A hand-pushed roller support weighs 142 kg and may reach 0.5 m/s before it runs out of rail. Please design the end stop that holds its rubber buffer. Two stops share the blow at each end, so we need 80 a year. The stop stands on a flat steel ledge 50.8 mm wide, which can be drilled and tapped. The buffer is 25 mm in diameter and 25 long, on an M6 stud 9 mm long, and gives about 10 mm. Its axis must be 32 mm above the ledge, because the support's edge passes between 30 and 45 mm up. Nothing may stand higher than 44.9 mm above the ledge. Behind the buffer's seat there are 12.8 mm of ledge left; in front, the rail's end is 36 mm away. A guide block or rail clamp may follow 11 mm behind the support's edge, only 4.6 mm above the ledge. Dust and spatter fall on it.

Half of 18 J over 10 mm of buffer travel peaks at about 1.8 kN. The support's edge meets only the part of the buffer above 30 mm, so the push acts about 36 mm above the ledge. An angle suits that: the upright carries the buffer, and the foot lies forward under it, where the ledge has room.

It is sawn from S235 flat bar and the step is milled out. The upright is 12.7 mm thick, enough thread for the 9 mm stud. The foot is 9.5 mm thick and reaches 22 mm forward, just enough to carry the screw heads. A foot of 25.4 mm is too long: once the buffer has given 10 mm, the guide block is only 0.9 mm short of it, and a slightly softer buffer lets it strike. At 22 mm, about 4 mm are left. Two M8 screws stand 13.4 mm in front of the upright. Their heads end 17.5 mm up, and the buffer starts at 19.5, so both fit in the same length.

The blow tips the stop about its rear edge and pulls about 1.2 kN on each screw. That bends the foot to some 50 MPa where it meets the upright. Width and height are both 44.45 mm, inside the ledge and just under the height limit.

CAD program (build123d, mm):

```python
"""Support stop."""

import math
from functools import cache
from build123d import *

T10 = 9.53
T13 = 12.7
CLEAR = {3: 3.4, 4: 4.5, 5: 5.5, 6: 6.6, 8: 9, 10: 11, 12: 13.5, 14: 15.5, 16: 17.5, 20: 22}
BUFFER_STUD = 6
LEFT = (-1, 0, 0)
BASE, TOP = (Align.CENTER, Align.CENTER, Align.MIN), (Align.CENTER, Align.CENTER, Align.MAX)
FLIP = Rot(180, 0, 0)


def grid(us, vs):
    return [(u, v) for u in us for v in vs]


SUPPORT_STOP, SUPPORT_STOP_SCREWS, SUPPORT_BUFFER_UP = (22, 44.45, 44.45), grid([-13.4], (-10, 10)), 32  # foot, width and height; the screws' places; the buffer's axis above the ledge


def facing(at, way, along=None):
    return Plane(at, x_dir=along, z_dir=way).location


def on(points, z=0):
    return [Pos(u, v, z) for u, v in points]


def outline(points, plane=Plane.XY):
    """A polygon; a third number rounds that corner, or chamfers it if negative."""
    with BuildSketch(plane) as sketch:
        Polygon(*[p[:2] for p in points], align=None)
        for u, v, size in (p for p in points if len(p) == 3 and p[2]):
            corner = sketch.vertices().sort_by_distance((u, v, 0))[0]
            fillet(corner, size) if size > 0 else chamfer(corner, -size)
    return sketch.sketch


def drill(places, d, depth, point=False):
    with Locations(places):
        Cylinder(d / 2, depth, align=TOP, mode=Mode.SUBTRACT)
    if point:
        with Locations([place * Pos(0, 0, -depth) * FLIP for place in places]):
            Cone(d / 2, 0, d / 2 / math.tan(math.radians(59)), align=BASE, mode=Mode.SUBTRACT)


SUPPORT_BUFFER = facing((0, 0, SUPPORT_BUFFER_UP), LEFT)


@cache
def make_support_stop():
    """An angle: its upright carries the buffer, and its foot lies under it."""
    foot, width, height = SUPPORT_STOP
    with BuildPart() as part:
        extrude(outline([(-foot, 0), (T13, 0), (T13, height), (0, height), (0, T10), (-foot, T10)], Plane.XZ), amount=width / 2, both=True)
        drill(on(SUPPORT_STOP_SCREWS, T10), CLEAR[8], T10)
        drill([SUPPORT_BUFFER], BUFFER_STUD, T13)
    return part.part


result = make_support_stop()
```
